Two pump chambers deliver in turn through flat-topped risers 186 mm apart, and this piece brings them together at one hose port. With the joint plane as datum, the port is a female 1 inch NPT midway between the risers, facing front, its axis 25 mm up. Each riser flange has M8 threads 31.5 mm in front of and behind its centre. On each riser stands a ball seat, 35 mm across and 6 mm thick, with a 2.65 mm O-ring round its foot. A 25.4 mm ball rests on it, its centre 11.5 mm above the joint; it must rise 6 mm and no further, while 2.5 mm grit passes. Pressure reaches 8.3 bar in diesel, oil or detergent. There is 80 mm of height above the joint, and 3,000 are needed a year.

The waterway turns two corners, so no straight slide can form it. I cast the piece in A356 in a gravity die round a sand core, which leaves through the three mouths.

The tube is 44 mm outside with a 4.5 mm wall. Pressure alone asks for far less, 0.83 × 17.5/4.5 = 3.2 MPa, but a thin wall is hard to fill round a core that may shift.

Two 4 mm side ribs guide each ball, and a 4 mm web along the tube arches over it and stops it at 6 mm. The web lies in line with the flow, so liquid and grit pass on both sides. A conical mouth leads each seat in and wedges its O-ring.

The lugs are 16 mm thick and spot-faced for the bolt heads. A pad inside the port lengthens its wall, so the taper thread gets its full length.

The model, in build123d:

```python
"""Outlet manifold."""

from math import radians, sin, tan
from build123d import *

RISER_X = 93
DRAFT = 2
SLOPE = tan(radians(DRAFT))
NPT_1 = (33.23, 2.209)  # 1-11.5 NPT liquid ports, at their faces
M8_CLEAR = 9
LUG_Y = 31.5
LUG_R = 10
RIB_T = 4
TUBE_R, TUBE_WALL, TUBE_Z, ELBOW_R, FLANGE_R = 22, 4.5, 25, 8, 22.5
PORT_Y, PORT_BOSS_R, PORT_LIP_R, PORT_THREAD, PORT_CORE_R = 29, 20.6, 1.5, 18, 13
PORT_MOUTH = 33.4
PIPE_TAPER = 1 / 16
PORT_DEPTH = 20
PORT_END_D = NPT_1[0] - PORT_DEPTH * PIPE_TAPER  # the thread is drawn at this, the major diameter of its small end
OUTLET_LUG_T, INLET_LUG_T, SPOT_D = 16, 13, 18.5
DISC_X, DISC_R = 49, 10
BALL_R, BALL_LIFT, CAGE_R = 12.7, 6, 16
SEAT_D = 35
SEAT_T = 6
SEAT_MOUTH = 24
SEAT_ANGLE = 40
GLAND_D, GLAND_ANGLE = 40.5, 30  # this cone leads the seat in, and wedges its O-ring against both seat and flange
GLAND_T = (GLAND_D - SEAT_D) / 2 / tan(radians(GLAND_ANGLE))
BALL_Z = SEAT_T + BALL_R / sin(radians(SEAT_ANGLE)) - SEAT_MOUTH / 2 / tan(radians(SEAT_ANGLE))
SIDES = (1, -1)
UP = (Align.CENTER, Align.CENTER, Align.MIN)


def outline(points, radius=0, corners=()):
    """A closed outline, the listed corners rounded."""
    with BuildSketch() as sketch:
        with BuildLine():
            Polyline(points, close=True)
        make_face()
        if corners:
            fillet([sketch.vertices().sort_by_distance((*points[k], 0))[0] for k in corners], radius)
    return sketch.sketch


def turned(points, axis=Axis.Z, radius=0, corners=()):
    """A solid of revolution from (r, z) points about z, or from (x, r) points about x."""
    with BuildPart() as part:
        with BuildSketch(Plane.XZ):
            add(outline(points, radius, corners))
        revolve(axis=axis)
    return part.part


def ball_path():
    """The room that the cage ribs leave a ball, from the joint face up to its full lift."""
    top = BALL_Z + BALL_LIFT
    with BuildPart() as path:
        with BuildSketch(Plane.XZ):
            with BuildLine():
                Polyline((0, top + BALL_R), (0, 0), (BALL_R + 1, 0), (BALL_R + 0.3, top - 0.3))
                RadiusArc((0, top + BALL_R), (BALL_R + 0.3, top - 0.3), BALL_R + 0.3)
            make_face()
        revolve(axis=Axis.Z)
    return path.part.rotate(Axis.Z, 45)


def seat_pocket():
    """The seat's bore and its conical gland, up from a joint face."""
    return turned([(0, 0), (GLAND_D / 2, 0), (SEAT_D / 2, GLAND_T), (SEAT_D / 2, SEAT_T), (0, SEAT_T)])


def diamond():
    """The two-bolt flange: tangents from the tube to both lugs."""
    lean = (FLANGE_R - LUG_R) / LUG_Y
    across = (1 - lean ** 2) ** 0.5
    tube, lug = (FLANGE_R * across, FLANGE_R * lean), (LUG_R * across, LUG_Y + LUG_R * lean)
    with BuildSketch() as sketch:
        with BuildLine():
            for s in SIDES:
                ThreePointArc((s * tube[0], -tube[1]), (s * FLANGE_R, 0), (s * tube[0], tube[1]))
                ThreePointArc((lug[0], s * lug[1]), (0, s * (LUG_Y + LUG_R)), (-lug[0], s * lug[1]))
                for t in SIDES:
                    Line((s * tube[0], t * tube[1]), (s * lug[0], t * lug[1]))
        make_face()
    return sketch.sketch


def bent_tube(radius, foot):
    """The manifold's run with both elbows, down to z = foot."""
    x, z = RISER_X - ELBOW_R, TUBE_Z - ELBOW_R
    with BuildPart() as tube:
        with BuildSketch(Plane.YZ.offset(x)):
            with Locations((0, TUBE_Z)):
                Circle(radius)
            split(bisect_by=Plane.XZ.offset(-z), keep=Keep.BOTTOM)
        revolve(axis=Axis((x, 0, z), (0, 1, 0)), revolution_arc=90)
        with Locations((RISER_X, 0, foot)):
            Cylinder(radius, z - foot, rotation=(0, 0, 180), align=UP)
        mirror(about=Plane.YZ)
        with Locations((0, 0, TUBE_Z)):
            Cylinder(radius, 2 * x, rotation=(0, 90, 0))
    return tube.part


def manifold_outside(lug, stock=0):
    """A manifold, still solid; stock lies on the flanges and the port's face."""
    reach = LUG_Y + LUG_R + 1
    with BuildPart() as flange:
        extrude(diamond(), TUBE_Z, both=True)
        add(turned([(0, -2 * stock), (reach, -stock), (reach, lug + 0.9), (0, lug + 2.4)]), mode=Mode.INTERSECT)
        fillet(flange.faces().sort_by(Axis.Z)[-1].edges().filter_by(lambda e: e.center().length > FLANGE_R + 2), 2)
    with BuildPart() as manifold:
        add(bent_tube(TUBE_R, 1))
        with BuildSketch(Plane.XZ):  # cheeks that fill the elbows' throats
            with GridLocations(2 * (RISER_X - ELBOW_R), 0, 2, 1), Locations((0, TUBE_Z - ELBOW_R)):
                RectangleRounded(2 * ELBOW_R, 2 * ELBOW_R, 5)
        extrude(amount=TUBE_R - 0.2, both=True, taper=DRAFT)
        with Locations((RISER_X, 0), (-RISER_X, 0)):
            add(flange.part)
        with Locations(Location((0, 0, TUBE_Z), (90, 0, 0))):
            Cone(PORT_BOSS_R + PORT_Y * SLOPE, PORT_BOSS_R - stock * SLOPE, PORT_Y + stock, align=UP)
        fillet(manifold.edges(Select.LAST).filter_by(GeomType.BSPLINE), 4)
        if lug == INLET_LUG_T:
            with Locations(Location((DISC_X, 0, TUBE_Z), (90, 0, 0))):
                add(turned([(0, 0), (DISC_R + 2, 0), (DISC_R, TUBE_R + 1), (0, TUBE_R + 1)], radius=0.8, corners=(2,)))
    return manifold.part


def manifold_room(caged):
    """The waterway. Each outlet ball is shut in by two side ribs and an arch that comes down to the floor of the run."""
    with BuildPart() as room:
        add(bent_tube(TUBE_R - TUBE_WALL, SEAT_T + 3))
        with Locations((RISER_X, 0, -4), (-RISER_X, 0, -4)):
            Cylinder(CAGE_R if caged else SEAT_MOUTH / 2, TUBE_Z - ELBOW_R, align=UP)
        with Locations(Location((0, 0, TUBE_Z), (90, 0, 0))):
            with Locations((0, 0, PORT_Y - PORT_THREAD)):  # a pad that gives the pipe its full length of thread
                Cone(PORT_BOSS_R, PORT_BOSS_R + 10, 10, align=UP, mode=Mode.SUBTRACT)
            Cylinder(PORT_CORE_R, PORT_Y + 4, align=UP)
        if caged:
            with Locations((RISER_X, 0, SEAT_T), (-RISER_X, 0, SEAT_T)):
                Box(RIB_T, 2 * TUBE_R, TUBE_Z - 2 * SEAT_T, align=UP, mode=Mode.SUBTRACT)
            with BuildSketch(Plane.XY.offset(SEAT_T)), GridLocations(2 * RISER_X, 0, 2, 1):
                SlotOverall(2 * TUBE_R, RIB_T)
            extrude(amount=2 * TUBE_R, mode=Mode.SUBTRACT)
            with Locations((RISER_X, 0, 0), (-RISER_X, 0, 0)):
                add(ball_path())
    return room.part


lug = OUTLET_LUG_T
caged = True

with BuildPart() as part:
    add(manifold_outside(lug))
    fillet(part.faces().filter_by(Plane.XZ).sort_by(Axis.Y)[0].edges(), PORT_LIP_R)
    add(manifold_room(caged), mode=Mode.SUBTRACT)
    with Locations((0, 0, lug)), GridLocations(2 * RISER_X, 2 * LUG_Y, 2, 2):
        Cylinder(SPOT_D / 2, TUBE_Z, align=UP, mode=Mode.SUBTRACT)
        Hole(M8_CLEAR / 2)
    with Locations(Location((0, -PORT_Y, TUBE_Z), (90, 0, 0))):
        CounterSinkHole(PORT_END_D / 2, PORT_MOUTH / 2, PORT_DEPTH, 90)
    if caged:
        with Locations((RISER_X, 0, 0), (-RISER_X, 0, 0)):
            add(seat_pocket(), mode=Mode.SUBTRACT)

result = part.part
```
